Where two links of a robot arm meet, a ring of screws shows. Cover it, so that dust and splashed water stay out and nobody catches a sleeve on it.

The seat is a smooth Ø113 cylinder, 11 mm wide, between two links of Ø116. Twelve countersunk M4 heads and a 3 mm pin lie level with its surface, 5.4 mm from one edge. At three of the arm's five seams that edge faces a PTFE ring of Ø115.8, 0.2 mm away, which turns with the next link and has a greased O-ring behind it. A fitter must get the cover off over the Ø116 link beside it with bare hands, and put the same one back after the repair. It carries no load. The arms are knocked about and cleaned often, with water-based cleaners. Each arm has five such seams, which makes 2,500 covers a year.

A closed rubber band does this with no fastener. I mould it in EPDM, which stands water, cleaners and daylight; oil and mineral grease are its weakness, so the O-rings behind the turning rings must have silicone grease.

The bore is moulded Ø109 for a Ø113 seat, 4 mm under size. A rubber moulding of this size can come out 0.7 mm large, and on an arm that runs 30 °C warm the rubber outgrows the metal by another 0.5 mm. Those 1.2 mm would leave a band of Ø112.2, only 0.8 mm under size, hanging 0.4 mm loose and letting water in. At Ø109 the band is stretched by 3.7 %, and still by 2.5 % at worst, and lies tight over the screws. To pass the neighbouring link it stretches to Ø116, 6.4 %, which bare hands manage and the rubber recovers from. Moulded 11 mm wide, it narrows to about 10.8 mm on the seat. Pushed home against the fixed edge it stays clear of the ring that turns, and it has next to no room to wander.

It is moulded Ø112.8 outside, with a 1.9 mm wall. On the seat it stands about 0.4 mm proud of the links, so both outer edges have a 0.4 mm chamfer that lets a sleeve slide over. One simple press mould serves all five seams.

The model, in FreeCAD:

```python
"""Large seam band."""

import FreeCAD as App
import Part
from FreeCAD import Vector

STRETCH = 2  # off the bore's radius of a rubber band: more than moulding tolerance and warmth can take up
PROUD = 0.4  # a rubber band's wall is so much thicker than its seat is deep


class LARGE:
    """J1 to J3: size 25 strain-wave gear, 80 mm motor."""

    r = 58
    band, band_wall = 11, 1.5


def profile(*corners):
    """A half section through corners (r, z), or (r, z, chamfer)."""
    points = []
    for k, (r, z, *edge) in enumerate(corners):
        here = Vector(r, 0, z)
        sides = [Vector(c[0], 0, c[1]) for c in (corners[k - 1], corners[(k + 1) % len(corners)])]
        points += [here + (side - here).normalize() * edge[0] for side in sides] if edge else [here]
    return Part.Face(Part.makePolygon(points + points[:1]))


def seat_r(s):
    return s.r - s.band_wall


def make_seam_band(s):
    """Moulded under size, and stretched onto its seat."""
    bore = seat_r(s) - STRETCH
    outside = bore + s.band_wall + PROUD
    section = profile((bore, -s.band), (outside, -s.band, 0.4), (outside, 0, 0.4), (bore, 0))
    return section.revolve(Vector(0, 0, 0), Vector(0, 0, 1), 360)


L = LARGE

result = make_seam_band(L)
Part.show(result)
```
